- Holds a bent torch neck on a robot's torch body, and is undone whenever a neck is changed.
- Datum: the lower end of the body's stub.
- The stub is nickel-plated aluminium, with an M30 × 1.5 outside thread on its last 15 mm. The body widens 18 mm above the datum.
- The neck is a 16 mm tube with a fixed collar, 28 mm across and 6 mm thick, which is pulled up against the stub's end. Pins in the collar take the twist.
- Below the collar the neck is straight for 159 mm.
- Load: the torch breaks away at about 5.3 N m of tilt.
- It hangs some 370 mm from the axis about which the wrist bends, so it may weigh at most 150 g.
- Heat and spatter from the arc; a pin spanner tightens it.
- Make 300 a year.

Weight decides the material. The nut has a volume of about 48 cm³: 129 g in 6061-T6, but 400 g in brass. At 370 mm the difference would cost the wrist 1 N m.

Aluminium on an aluminium thread galls, and this joint is opened often. The nut is therefore nickel plated all over, in the thread too. The stub is plated as well, and nickel on nickel can still seize when dry, so the thread gets a heat-resistant anti-seize paste at each change of neck.

It is turned from bar. The M30 × 1.5 thread is 18 mm long and takes the whole 15 mm of the stub. Below it, a 28.5 mm recess clears the collar, and a floor 22 mm from the top pulls the collar up. From there a 16.5 mm bore runs down the neck, and the nut ends 68 mm from its top.

The outside is 40 mm across for grip, with a 35 mm shoulder above and a taper to 22 mm below. A hole of 5 mm, 3.5 mm deep, takes the pin spanner.

The part in FreeCAD (millimetres):

```python
"""Neck nut. z = 0 is its top, which lies 16 mm above the lower end of the stub when the nut is tight; +z points up, toward the torch body."""

import FreeCAD as App
import Part
from FreeCAD import Vector

LEAD = 0.5
NUT_D = 40
NUT_L = 68
NUT_COLLAR = (35, 15)
NUT_HOLE_Z = -25
SPANNER_HOLE = (5, 3.5)
NUT_THREAD = 30
NECK_D = 16


def lathe(points):
    """Revolves points (diameter, level) about the z axis."""
    rim = [Vector(d / 2, 0, z) for d, z in points]
    face = Part.Face(Part.makePolygon(rim + rim[:1]))
    return face.revolve(Vector(0, 0, 0), Vector(0, 0, 1), 360)


bore = NECK_D + 0.5
outside = [
    (22 - 2 * LEAD, -NUT_L),
    (22, LEAD - NUT_L),
    (22, 2 - NUT_L),
    (NUT_D, 15 - NUT_L),
    (NUT_D, -NUT_COLLAR[1] - 2),
    (NUT_COLLAR[0], -NUT_COLLAR[1]),
    (NUT_COLLAR[0], -LEAD),
    (NUT_COLLAR[0] - 2 * LEAD, 0),
]
inside = [
    (bore + 2 * LEAD, -NUT_L),
    (bore, LEAD - NUT_L),
    (bore, -22 - LEAD),
    (bore + 2 * LEAD, -22),
    (NUT_THREAD - 1.5, -22),
    (NUT_THREAD - 1.5, -18),
    (NUT_THREAD, -18),
    (NUT_THREAD, -LEAD),
    (NUT_THREAD + 2 * LEAD, 0),
]
piece = lathe(outside + inside[::-1])

# for a pin spanner
d, depth = SPANNER_HOLE
hole = Part.makeCylinder(d / 2, depth + 1, Vector(-NUT_D / 2 - 1, 0, NUT_HOLE_Z), Vector(1, 0, 0))

result = piece.cut(hole)
Part.show(result)
```
